Two gaps in a transformer's coil assembly vary with the build, and one kind of packing, 11,200 pieces a year, is to fill both. The first lies between a core leg and a 16 mm wide wedge, which presses from 130 to 330 mm above the coil's lower end; the second lies between a flat insulating board and upright sticks, 10 mm wide and 64 mm apart, that run the coil's full 440 mm, and there the packing is pushed down from above after the coils are in place. Both gaps are nominally 3 mm but may be anything from 0 to 6 mm, a short circuit can push the coil's side outward with an estimated 0.68 MPa, so 0.68 × 64 × 420 = 18 kN on each stick, and the parts are varnished, baked and used in a 220 °C insulation system.

Because the gap is known only once the coil is wound, the strip is a plain shape that can be cut in other thicknesses without tooling. The middle size is 3 mm thick, 16 mm wide and 440 mm long.

The length matches the sticks, and also covers the shorter stretch where a wedge presses. The width matches the wedge and leaves 3 mm either side of a 10 mm stick, so a strip pushed in slightly off line still supports it. Over the 400 mm of full thickness, 18 kN on the stick's width gives about 18,000 / (10 × 400) = 4.5 MPa.

The lower end thins to 1 mm over 40 mm. It enters a 3 mm gap with 2 mm to spare and then fills it as it goes down.

GPO-3 laminate is routed to this profile. It insulates and bonds in the varnish; the 220 °C system calls for a certified grade, since ordinary GPO-3 does not suit it.

The model, in FreeCAD:

```python
"""Packing strip, the middle size, for a gap of 3: between a core leg and a wedge, or between the insulating board and a stick. Other gaps take other thicknesses."""

import FreeCAD as App
import Part
from FreeCAD import Vector

WINDING_HEIGHT = 420
MARGIN = 10
COIL_HEIGHT = WINDING_HEIGHT + 2 * MARGIN
WEDGE_TIP = 1
WEDGE_WIDTH = 16
PACKING, PACKING_LEAD = 3, 40
thickness = PACKING
ramp = PACKING_LEAD
length = COIL_HEIGHT

y = -WEDGE_WIDTH / 2
profile = Part.makePolygon([
    Vector(0, y, 0),
    Vector(WEDGE_TIP, y, 0),
    Vector(thickness, y, ramp),
    Vector(thickness, y, length),
    Vector(0, y, length),
    Vector(0, y, 0),
])
result = Part.Face(profile).extrude(Vector(0, WEDGE_WIDTH, 0))
Part.show(result)
```
